Between a robot's shock sensor and its welding torch sits a spacer that carries the torch in line with the last axis. The sensor's face has a 28 mm spigot, 3 mm high, and four M4 threads on a 42 mm circle; the torch body's face, 52 mm further out, has a 34 mm spigot, 3 mm long, and four clearance holes on the same circle. Long M4 screws run from the torch body into the sensor. Each neighbour also has a hole for a 3 mm pin, 21 mm from the axis, 21° from a screw. A current connector of 24 mm diameter, insulated outside, turns with the torch in the middle. The torch weighs about 1 kg, centred 100 mm ahead of the sensor. Spatter and heat surround it. 1,500 a year.

The torch must return to the same place after every exchange, so the holder locates it at both ends. One end of the bore is 28 mm for the sensor's spigot, the other is opened to 34 mm, 4 mm deep, for the torch body's. The 28 mm bore also clears the connector by 2 mm all round. A reamed 3 mm hole in each face takes a pin that sets the angle.

The load is small, about 1 N m, so weight and heat decide: aluminium 6061, turned from bar.

Four 4.5 mm holes run the whole length for the through screws. They are drilled from both ends, 27 mm each, because a single 52 mm hole would wander more. The ends are 50 mm across, which leaves 1.75 mm of metal outside each hole; the middle swells to 56 mm. Four 14 mm recesses lie between the screws.

CAD program (CadQuery, mm):

```python
"""Torch holder."""

import math
import cadquery as cq

LEAD = 0.5  # lead-in chamfer
DRILL_POINT = 140
CLEAR = {3: 3.4, 4: 4.5, 5: 5.5, 6: 6.6, 8: 9, 10: 11}


def polar(r, angle):
    return r * math.cos(math.radians(angle)), r * math.sin(math.radians(angle))


def spun(points):
    """A solid round the z axis, from the closed section through points (diameter, z)."""
    section = [(d / 2, z) for d, z in points]
    return cq.Workplane("XZ").polyline(section).close().revolve(360, (0, 0, 0), (0, 1, 0))


def drill_tip(d, point=DRILL_POINT):
    """Height of the cone at the end of a drilled hole."""
    return d / 2 / math.tan(math.radians(point / 2))


SENSOR_END = 162
HOLDER_END = 214
TORCH_PIN = polar(21, 24)
SENSOR_PILOT = 28
BODY_PILOT = 34
HOLDER_LONG = HOLDER_END - SENSOR_END

holder = spun([
    (SENSOR_PILOT + 2 * LEAD, 0),
    (50 - 2 * LEAD, 0), (50, LEAD),
    (50, 6),
    (56 - 2 * LEAD, 6), (56, 6 + LEAD),
    (56, 36),
    (50, 46),
    (50, HOLDER_LONG - LEAD), (50 - 2 * LEAD, HOLDER_LONG),
    (BODY_PILOT + 2 * LEAD, HOLDER_LONG), (BODY_PILOT, HOLDER_LONG - LEAD),
    (BODY_PILOT, HOLDER_LONG - 4),
    (SENSOR_PILOT + 2 * LEAD, HOLDER_LONG - 4), (SENSOR_PILOT, HOLDER_LONG - 4 - LEAD),
    (SENSOR_PILOT, LEAD),
])

# dowel: drilled 2.8, reamed 3, in both ends
dowel = spun([(0, -6 - drill_tip(2.8)), (2.8, -6), (2.8, -5), (3, -5), (3, 0.5), (0, 0.5)])
holder = holder.cut(dowel.mirror("XY").translate((*TORCH_PIN, 0)))
holder = holder.cut(dowel.translate((*TORCH_PIN, HOLDER_LONG)))

# screw holes
screw_holes = (
    cq.Workplane("XY")
    .polarArray(42 / 2, 45, 360, 4)
    .circle(CLEAR[4] / 2)
    .extrude(HOLDER_LONG)
)
holder = holder.cut(screw_holes)

# recess
recess = (
    spun([(0, -2.5 - drill_tip(14, 118)), (14, -2.5), (14, 0.5), (0, 0.5)])
    .rotate((0, 0, 0), (0, 1, 0), 90)
    .translate((28, 0, 22))
)
for angle in range(0, 360, 90):
    holder = holder.cut(recess.rotate((0, 0, 0), (0, 0, 1), angle))

result = holder
```
